Four bearing blocks on a robot's towed frame must be bolted to tubes too thin to hold a thread. This part goes between each block and its tube.

- The block's foot is 127 x 38 mm and 14 mm thick, with two M10 bolts 95 mm apart. Its shaft runs 33.3 mm above the foot's underside.
- The bolts are 30 mm long, with 2 mm washers. There is no room for nuts.
- In two places, a 30 mm wide tube crosses under the block at right angles, with one face in line with the shaft. Both bolts then miss the tube.
- In two places, a 25 mm wide tube runs lengthwise under the block and has clearance holes for the bolt tips.
- Worst load: 2.3 kN at shaft height, along the foot.
- Outdoors; 120 a year, all alike.

The part must be a threaded base in both places, and a stiff bridge where the tube crosses. A 130 mm length of 40 x 10 mm flat bar does both. It is sawn from S235, tumbled, drilled, tapped, and welded to its tube.

The bar supports the whole 127 x 38 mm foot and leaves a ledge for paint. Its two M10 threads are 95 mm apart. Ten millimetres of thread equals the bolt's diameter, enough in mild steel, and the bolt tips pass 4 mm through.

Across the 30 mm tube the ends hang free. The load tips the block with 2,300 x 33.3 = 77 N m. Even if one overhang took all of it, the bar would see 77,000 / (40 x 10² / 6) = 115 MPa, half of S235's yield.

CAD program (CadQuery, mm):

```python
"""Block pad."""

import cadquery as cq

UCP204 = dict(bore=20, h=33.3, length=127, width=38, foot=14, bolts=95, slot=(18, 13), top=65, body=26, ring=28.2, ring_l=31, short=12.7)
PAD = (130, 40, 10)
SIDES = (-1, 1)  # toward the bar's two ends, along x


def flat_bar(length, width, thickness, holes=()):
    """A sawn length of flat bar on z = 0, centred on the z axis."""
    part = cq.Workplane("XY").box(length, width, thickness, centered=(True, True, False))
    for x, y, diameter in holes:
        part = part.cut(cq.Workplane("XY").center(x, y).circle(diameter / 2).extrude(thickness))
    return part


result = flat_bar(*PAD, [(s * UCP204['bolts'] / 2, 0, 10) for s in SIDES])
```
